The spinning housing of a drone motor joins the magnet ring, the shaft and the propeller. With z 0 at the motor's foot, a steel ring of 27.96 mm outside diameter is glued in from z 5.9 to 13.5; it holds 14 magnets, 4 mm wide and 1 mm thick, whose outer faces lie at a 12.7 mm radius, whose tops reach z 14.1 and which need even spacing. The coils below end at z 15.1, within a 10.3 mm radius, and need cooling air. The shaft has a 5.53 mm press seat and, from z 15.6 to 16.2, a knurled collar of 7.55 mm. A plastic propeller hub is clamped on top at z 18.3 and must not slip at 0.2 N·m. Free speed is 47,400 rpm. Build 8,000 a year, as light as practical.

At 47,400 rpm everything must run true, so the bell is turned from 7075-T6 bar and then milled. The aluminium skirt is only 0.7 mm thick, because the steel ring inside it backs the magnets: each 0.21 g magnet pushes outward with about 63 N.

The 28 mm bore leaves 0.02 mm all round for glue. Fourteen shallow pockets, 0.6 mm deep, are milled in the lip above the ring. They take the magnets' ends and space them without a jig.

The top web is 1.9 mm thick and clears the coils by 0.5 mm. Three long windows in it lie over the coils and let air through, and the three spokes between them are split to save mass.

In the hub, a 5.5 mm bore gives the shaft 0.03 mm of press. A 7.5 mm counterbore lets the collar's knurl cut in and resist turning. Eighteen V grooves, 0.3 mm deep, leave teeth that bite into the plastic propeller hub.

The model, in CadQuery:

```python
"""Bell."""

import math
import cadquery as cq

Z_TUBE = 15.1
SHIM_T = 0.5
POLES = 14
MAGNET_ARC = 19
BELL_D, BELL_BORE, BELL_LIP_D, BELL_BEVEL = 29.4, 28, 24.8, 1.2
Z_SKIRT, Z_LIP, Z_CROWN, Z_HUB, HUB_D = 5.7, 13.5, 17.5, 18.3, 9
HUB_TEETH, HUB_TOOTH_H = 18, 0.3
POCKET_DEEP, POCKET_R, POCKET_W, POCKET_ARC = 0.6, 12.7, 2.5, 8.5  # a pocket in the lip spaces each magnet
Z_MAGNET = Z_LIP + POCKET_DEEP
Z_WEB = Z_TUBE + SHIM_T
Z_SLIT = Z_WEB - 0.2
VENT_R, VENT_END_R, VENT_BEVEL = (7.3, 12.2), 1.1, 0.7
SPOKE_HOLE, SPOKE_SLIT = [(5, -2.6), (10, 0), (5, 2.6)], 1.1
HUB_BORE = 5.5
HUB_LEAD_IN = 0.2
COLLAR_ROOM, Z_COLLAR = 7.5, Z_WEB + 0.6  # the propeller nut draws the collar against the bell


def level(z):
    return cq.Workplane("XY", origin=(0, 0, z))


def turned(tool, angle):
    """The tool, turned about Z."""
    return tool.rotate((0, 0, 0), (0, 0, 1), angle)


def polar(r, degrees):
    return r * math.cos(math.radians(degrees)), r * math.sin(math.radians(degrees))


def bell_section():
    r, bore, c = BELL_D / 2, HUB_BORE / 2, HUB_LEAD_IN
    return [
        (bore, Z_COLLAR + c),
        (bore + c, Z_COLLAR),
        (COLLAR_ROOM / 2, Z_COLLAR),
        (COLLAR_ROOM / 2, Z_WEB),
        (BELL_LIP_D / 2, Z_WEB),
        (BELL_LIP_D / 2, Z_LIP),
        (BELL_BORE / 2, Z_LIP),
        (BELL_BORE / 2, Z_SKIRT + 0.2),
        (BELL_BORE / 2 + 0.2, Z_SKIRT),
        (r - 0.2, Z_SKIRT),
        (r, Z_SKIRT + 0.2),
        (r, Z_CROWN - BELL_BEVEL),
        (r - BELL_BEVEL, Z_CROWN),
        (HUB_D / 2, Z_CROWN),
        (HUB_D / 2, Z_HUB - 0.5),
        (HUB_D / 2 - 0.5, Z_HUB),
        (bore, Z_HUB),
    ]


def vent(z):
    """One of the bell's three long windows, on +x."""
    x, r = VENT_R
    y = math.sqrt((r - VENT_END_R) ** 2 - (x + VENT_END_R) ** 2)
    k = r / (r - VENT_END_R)
    end_x, end_y = (x + VENT_END_R) * k, y * k
    return (
        level(z)
        .moveTo(x, y)
        .lineTo(x, -y)
        .tangentArcPoint((end_x, -end_y), relative=False)
        .threePointArc((r, 0), (end_x, end_y))
        .tangentArcPoint((x, y), relative=False)
        .close()
    )


def magnet_pocket():
    """The first magnet's; its round ends guide the magnet's outer corners, with play for its width."""
    inner, outer = POCKET_R - POCKET_W / 2, POCKET_R + POCKET_W / 2
    middle = MAGNET_ARC / 2
    start, end = middle - POCKET_ARC / 2, middle + POCKET_ARC / 2
    return (
        level(Z_LIP)
        .moveTo(*polar(inner, start))
        .threePointArc(polar(inner, middle), polar(inner, end))
        .tangentArcPoint(polar(outer, end), relative=False)
        .threePointArc(polar(outer, middle), polar(outer, start))
        .tangentArcPoint(polar(inner, start), relative=False)
        .close()
        .extrude(POCKET_DEEP)
    )


bell = cq.Workplane("XZ").polyline(bell_section()).close().revolve(360, (0, 0, 0), (0, 1, 0))

pocket = magnet_pocket()
for k in range(POLES):
    bell = bell.cut(turned(pocket, k * 360 / POLES))

# the teeth between the grooves bite into the propeller's hub
groove = (
    cq.Workplane("YZ", origin=(HUB_BORE / 2 - 0.5, 0, 0))
    .polyline([
        (0, Z_HUB - HUB_TOOTH_H),
        (2 * HUB_TOOTH_H, Z_HUB + HUB_TOOTH_H),
        (-2 * HUB_TOOTH_H, Z_HUB + HUB_TOOTH_H),
    ])
    .close()
    .extrude((HUB_D - HUB_BORE) / 2 + 0.5)
)
for k in range(HUB_TEETH):
    bell = bell.cut(turned(groove, k * 360 / HUB_TEETH))

window = vent(Z_MAGNET + 0.5).extrude(Z_HUB)
window_bevel = vent(Z_CROWN - VENT_BEVEL).extrude(VENT_BEVEL, taper=-45)
spoke_hole = (
    level(Z_SLIT)
    .placeSketch(cq.Sketch().polygon([*SPOKE_HOLE, SPOKE_HOLE[0]]).vertices().fillet(0.6))
    .extrude(Z_HUB)
)
slit_start = SPOKE_HOLE[0][0] + 2
spoke_slit = (
    level(Z_SLIT)
    .moveTo(slit_start, 0)
    .rect(BELL_D - slit_start, SPOKE_SLIT, centered=(False, True))
    .extrude(Z_HUB)
)
for turn in (0, 120, 240):
    bell = (
        bell.cut(turned(window, turn))
        .cut(turned(window_bevel, turn))
        .cut(turned(spoke_hole, turn + 60))
        .cut(turned(spoke_slit, turn + 60))
    )

result = bell
```
